- Function: the adjustable link between a prosthetic foot's leaf spring and the leg. It must tilt 6 degrees any way and then lock.
- Datum: the leaf's flat top, on the leg's axis, z up.
- From below comes an M10 bolt that stands 10 mm proud. A 4 mm dowel, 13 mm behind the axis, stands 6 mm proud.
- Above sits a standard receiver: a spherical seat of 25 mm radius, centred 2 mm under the datum, then a 28 mm bore with its ceiling at z = 34.
- Four M8 set screws lock it at 15 N m. They rise inward by 14 degrees and touch at z = 28, 7.3 mm from the axis.
- Proof moment 260 N m; a 100 kg wearer's steps.
- Damp from shoe and sock. Ten a year.

Each set screw presses with about 15 / (0.2 × 0.008) = 9.4 kN on a small spot, so the surface must be hard, and damp rules out plain steel. I use 420, turned, milled and hardened.

The seat fixes the dome at 25 mm radius. On it stands a square boss whose flanks lean 14 degrees, wider at the top, so the screws meet them squarely and draw the dome into its seat. The boss is 16.5 mm wide at the top, with its corners turned to a 10.25 mm radius. Tilted 6 degrees, they reach 13.7 mm from the axis and just clear the 28 mm bore.

The boss is weakest at its foot. A 2.5 mm radius there leaves a neck 12.4 mm square instead of a sharp notch.

The base is 37 mm across, to spread the clamp on the leaf. Its M10 thread is 12 mm deep, and the drill ends almost 9 mm under the neck. A blind hole takes the dowel.

CAD program (CadQuery, mm):

```python
"""Foot pyramid. The origin is the dome's centre, 2 mm under the leaf's flat top, so the base lies at z = 2; +y is the rear."""

import math
import cadquery as cq

FOOT_DOME_Z = 48
PITCH = {2: 0.4, 3: 0.5, 4: 0.7, 5: 0.8, 6: 1, 8: 1.25, 10: 1.5}
LEAD_IN = 0.5
DOME_R, DOME_RIM = 25, 18.5
POST_R, PYRAMID_TOP, PYRAMID_H, PYRAMID_TAPER = 10.25, 16.5, 11, 14
PYRAMID_ROOT = 2.5  # the flanks run into the dome with this radius, and leave a neck 12.4 square: 240 MPa from the set screws, and 510 at each step


def on_dome(r):
    return math.sqrt(DOME_R**2 - r**2)


PYRAMID_Z = on_dome(POST_R) + PYRAMID_H
PYRAMID_FOOT = PYRAMID_TOP / 2 - PYRAMID_H * math.tan(math.radians(PYRAMID_TAPER))
FOOT_BOLT = 10
FOOT_THREAD = 12
DOWEL = 4
DOWEL_L = 12
DOWEL_Y = 13
KEEL_TOP = 50
FOOT_PYRAMID_SEAT = KEEL_TOP - FOOT_DOME_Z

dome_mid = (DOME_RIM + POST_R) / 2
body = (
    cq.Workplane("XZ")
    .moveTo(0, FOOT_PYRAMID_SEAT)
    .lineTo(DOME_RIM - LEAD_IN, FOOT_PYRAMID_SEAT)
    .lineTo(DOME_RIM, FOOT_PYRAMID_SEAT + LEAD_IN)
    .lineTo(DOME_RIM, on_dome(DOME_RIM))
    .threePointArc((dome_mid, on_dome(dome_mid)), (POST_R, on_dome(POST_R)))
    .lineTo(POST_R, PYRAMID_Z - LEAD_IN)
    .lineTo(POST_R - LEAD_IN, PYRAMID_Z)
    .lineTo(0, PYRAMID_Z)
    .close()
    .revolve(360, (0, 0), (0, 1))
)

flank = (
    cq.Workplane("XZ")
    .polyline([
        (PYRAMID_FOOT, on_dome(POST_R)),
        (DOME_RIM, on_dome(POST_R)),
        (DOME_RIM, PYRAMID_Z),
        (PYRAMID_TOP / 2, PYRAMID_Z),
    ])
    .close()
    .extrude(DOME_RIM, both=True)
    .edges("|Y")
    .edges("<X")
    .fillet(PYRAMID_ROOT)
)
for angle in (0, 90, 180, 270):
    body = body.cut(flank.rotate((0, 0, 0), (0, 0, 1), angle))

# the thread at its major diameter, then the tap drill
seat = cq.Workplane("XY", origin=(0, 0, FOOT_PYRAMID_SEAT))
body = body.cut(seat.circle(FOOT_BOLT / 2).extrude(FOOT_THREAD))
body = body.cut(seat.circle((FOOT_BOLT - PITCH[FOOT_BOLT]) / 2).extrude(FOOT_THREAD + 2.5))

# the dowel's flat-bottomed hole, with its lead-in
body = body.cut(seat.center(0, DOWEL_Y).circle((DOWEL + 0.05) / 2).extrude(DOWEL_L / 2 + 1))
result = (
    body.faces("<Z")
    .edges(cq.selectors.NearestToPointSelector((0, DOWEL_Y, FOOT_PYRAMID_SEAT)))
    .chamfer(0.3)
)
```
